Fifty of these make the 25 mm high stator core of a slow motor with 42 magnets turning round it, so we need a million a year. The core slides over a 79 mm tube and is held by three M4 screws at 90, 210 and 330° and a 5 mm dowel at 270°, all on a 91.6 mm circle; the dowel must bear 30 N m. Outside it the magnets' faces lie on a 141 mm circle and put about 0.9 T over 9.1 mm each, the field alternates at 35 Hz at most, and 36 coils of 0.95 mm wire are wound in place, one to a tooth.

At 35 Hz the core losses are small, so ordinary 0.5 mm M400-50A will do, and a million a year calls for a progressive die. The outside is 140 mm, which leaves a 0.5 mm gap to the magnets; the 79.1 mm bore slides on the tube.

Each tooth is 4.6 mm wide. A magnet squarely over it gives at most 0.9 x 9.1 / 4.6 = 1.8 T, where the steel begins to saturate; a wider tooth would take the room from the copper. The slots open 2.4 mm at the rim, enough for the 0.95 mm wire, and the tooth tips spread to collect the field.

The dowel carries 30 / 0.0458 = 655 N, shared among the sheets. Six half-sheared pegs, 3 mm across and 0.25 mm high, press into the next sheet and hold the stack together before winding. They stand on the screws' circle, between the holes.

The model, in FreeCAD:

```python
"""Lamination."""

from math import cos, radians, sin, tan
import FreeCAD as App
import Part
from FreeCAD import Vector

TUBE_D = 79
STATOR_SCREWS = 3
STATOR_PCD = 91.6
STATOR_FIRST = 90
STATOR_DOWEL_D = 5
STATOR_DOWEL_ANGLE = 270
SLOTS = 36
STATOR_D = 140
STATOR_BORE = TUBE_D + 0.1
SHEET_T = 0.5
INTERLOCKS, INTERLOCK_D, INTERLOCK_H, INTERLOCK_GRIP = 6, 3, 0.25, 0.02     # half-sheared pegs, each pressed into the next sheet's pit
YOKE_R, TOOTH_W, SHOE_X, SHOE_RISE, SLOT_MOUTH, STATOR_HOLE = 50, 4.6, 67.5, 1, 2.4, 4.3
STATOR_DOWEL_HOLE = STATOR_DOWEL_D + 0.05


def lean(height, angle):
    return height * tan(radians(angle))


def polar(r, angle):
    return r * cos(radians(angle)), r * sin(radians(angle))


def turned_by(point, angle):
    x, y = point
    return x * cos(radians(angle)) - y * sin(radians(angle)), x * sin(radians(angle)) + y * cos(radians(angle))


def outline(corners):
    """A polygon through corners (u, v)."""
    points = [Vector(u, v, 0) for u, v in corners]
    return Part.Face(Part.makePolygon(points + points[:1]))


STATOR_ANGLES = [STATOR_FIRST + k * 360 / STATOR_SCREWS for k in range(STATOR_SCREWS)]
STATOR_SPOTS = [polar(STATOR_PCD / 2, a) for a in STATOR_ANGLES]
STATOR_DOWEL_SPOT = polar(STATOR_PCD / 2, STATOR_DOWEL_ANGLE)
INTERLOCK_SPOTS = [polar(STATOR_PCD / 2, k * 360 / INTERLOCKS) for k in range(INTERLOCKS)]


def cylinders(spots, radius, height, z=0):
    return [Part.makeCylinder(radius, height, Vector(x, y, z)) for x, y in spots]


HALF_SLOT = 180 / SLOTS


def about_slot(points):
    """Points beside a tooth on +x, and their mirror images beside the next tooth: a slot on +x."""
    side = [turned_by(p, -HALF_SLOT) for p in points]
    return side + [(x, -y) for x, y in reversed(side)]


def slot_corners(beyond=1):
    mouth, far = SHOE_X + SHOE_RISE, STATOR_D / 2 + beyond
    return about_slot([(YOKE_R, TOOTH_W / 2), (SHOE_X, TOOTH_W / 2), (mouth, lean(mouth, HALF_SLOT) - SLOT_MOUTH / 2), (far, lean(far, HALF_SLOT) - SLOT_MOUTH / 2)])


AXIS = Vector(0, 0, 1)

# turned so that the rim's seam falls in a slot
sheet = Part.makeCylinder(STATOR_D / 2, SHEET_T).rotated(Vector(), AXIS, HALF_SLOT)
slot = outline(slot_corners()).extrude(Vector(0, 0, SHEET_T))
cutters = [Part.makeCylinder(STATOR_BORE / 2, SHEET_T)]
cutters += [slot.rotated(Vector(), AXIS, HALF_SLOT + k * 360 / SLOTS) for k in range(SLOTS)]
cutters += cylinders(STATOR_SPOTS, STATOR_HOLE / 2, SHEET_T)
cutters += cylinders([STATOR_DOWEL_SPOT], STATOR_DOWEL_HOLE / 2, SHEET_T)
sheet = sheet.cut(cutters)

sheet = sheet.fuse(cylinders(INTERLOCK_SPOTS, (INTERLOCK_D + INTERLOCK_GRIP) / 2, INTERLOCK_H, SHEET_T))
sheet = sheet.cut(cylinders(INTERLOCK_SPOTS, INTERLOCK_D / 2, INTERLOCK_H))

result = sheet.removeSplitter()
Part.show(result)
```
